This base carries a training mannequin's shoulders, lung simulator and loose throat display; 2,000 are needed a year. Measured from its midline and head end, M5 screws from below must reach the shoulders at x ±50, y 430 and 464, and the simulator's feet at x −128 and 98, y 527 and 650. The shoulders' feet end at y 476, and a 150 N pull acts at y 240, 170 mm above the table: 120 N of it upward and 90 N away from the head end. A sprung catch, 2.5 mm thick, lies 0.5 mm below the surface at x −115: thumb end at y 402, root bonded from y 448 to 462, with a 5 mm peg at y 455 and finger room round the thumb end. The head rests from y 63 on. The base stands on 2 mm pads on a table, gets wet, and may measure 400 × 870 mm and weigh 2.3 kg.

A flat plate with pockets suits routing from ABS sheet, which needs no large mould and stands washing. At 360 × 686 × 8 mm it weighs 2.0 kg and ends 36 mm behind the rear feet's screws.

The pull tips the shoulders about y 476, on the plate's top 10 mm above the table. That is 120 × 236 + 90 × 160 = 43 N m, and puts about 435 N on each front screw. Spread over 75 mm² under a countersunk head, this is 6 MPa, low for ABS. The countersinks are 3 mm deep and leave 5 mm of plate, with the heads clear of the table.

The catch has a keyhole recess: 5 mm deep under the free tongue so that it can be pressed, and 3 mm deep at the root to seat it. A 5 mm hole locates the peg, and a small window goes through at the slot's end. The corners have 12 mm radii, and each end has a notch 220 mm wide and 20 mm deep. The underside is cut first, for the countersinks.

The part in CadQuery (millimetres):

```python
"""Board."""

import cadquery as cq

SIDES = (-1, 1)
BOARD_W, BOARD_L, BOARD_T, BOARD_R = 360, 686, 8, 12
PAD_H = 2
BOARD_TOP = PAD_H + BOARD_T
NOTCH_W, NOTCH_D, NOTCH_R = 220, 20, 7
BOARD_HOLE, BOARD_SINK = 5.5, 11.4  # for M5 countersunk screws
FOOT_X = 50
FOOT_Y = 447
FOOT_PITCH = 34
FOOT_SCREWS = [(sx * FOOT_X, FOOT_Y + sy * FOOT_PITCH / 2) for sx in SIDES for sy in SIDES]
CATCH_X, CATCH_Y, CATCH_SLOT_W, CATCH_SLOT_L, CATCH_WELL = -115, 408, 7, 54, (18, 38, 5)
CATCH_WINDOW = (7.5, 2.1)  # a hole through the board at the slot's end: its length and corner
CATCH_SEAT, CATCH_PEG_Y, CATCH_PEG_D = (14, 3), 47, 5  # length and depth of the seat of its root
DECK_LEFT = -102
DECK_RIGHT = 72
LEG_YS = (527, 650)
LEG_SPLAY = 10
PILLARS = [(x, y) for x in (DECK_LEFT - LEG_SPLAY - 16, DECK_RIGHT + LEG_SPLAY + 16) for y in LEG_YS]


def board_outline():
    """The plain board, with a notch in each end."""
    plane = cq.Workplane("XY", origin=(0, BOARD_L / 2, PAD_H))
    notches = plane.pushPoints([(0, s * BOARD_L / 2) for s in SIDES]).rect(NOTCH_W, 2 * NOTCH_D).extrude(BOARD_T)
    return (
        plane.rect(BOARD_W, BOARD_L)
        .extrude(BOARD_T)
        .edges("|Z")
        .fillet(BOARD_R)
        .cut(notches)
        .edges("|Z")
        .edges(cq.selectors.BoxSelector((-NOTCH_W / 2 - 1, -1, 0), (NOTCH_W / 2 + 1, BOARD_L + 1, BOARD_TOP + 1)))
        .fillet(NOTCH_R)
    )


def catch_window():
    length, corner = CATCH_WINDOW
    window = cq.Sketch().rect(CATCH_SLOT_W, length).vertices().fillet(corner)
    return window.moved(cq.Location(cq.Vector(0, CATCH_SLOT_L + length / 2, 0)))


(well_w, well_l, well_depth), (seat_l, seat_depth) = CATCH_WELL, CATCH_SEAT
slot_l, seat_end = CATCH_SLOT_L - seat_l, CATCH_SLOT_L + CATCH_WINDOW[0] / 2

board = (
    board_outline()
    .faces(">Z")
    .workplane(origin=(CATCH_X, CATCH_Y, BOARD_TOP))
    .pushPoints([(0, CATCH_PEG_Y)])
    .hole(CATCH_PEG_D)
)
for y, length, width, depth in (
    (seat_end / 2, seat_end, CATCH_SLOT_W, seat_depth),
    (slot_l / 2, slot_l, CATCH_SLOT_W, well_depth),
    (0, well_l, well_w, well_depth),
):
    board = (
        board.faces(">Z")
        .workplane(origin=(CATCH_X, CATCH_Y, BOARD_TOP))
        .pushPoints([(0, y)])
        .slot2D(length, width, 90)
        .cutBlind(-depth)
    )
board = (
    board.faces(">Z")
    .workplane(origin=(CATCH_X, CATCH_Y, BOARD_TOP))
    .placeSketch(catch_window())
    .cutBlind(-BOARD_T)
)

# seen from below, y runs the other way
result = (
    board.faces("<Z")
    .workplane(origin=(0, 0, PAD_H))
    .pushPoints([(x, -y) for x, y in FOOT_SCREWS + PILLARS])
    .cskHole(BOARD_HOLE, BOARD_SINK, 90)
)
```
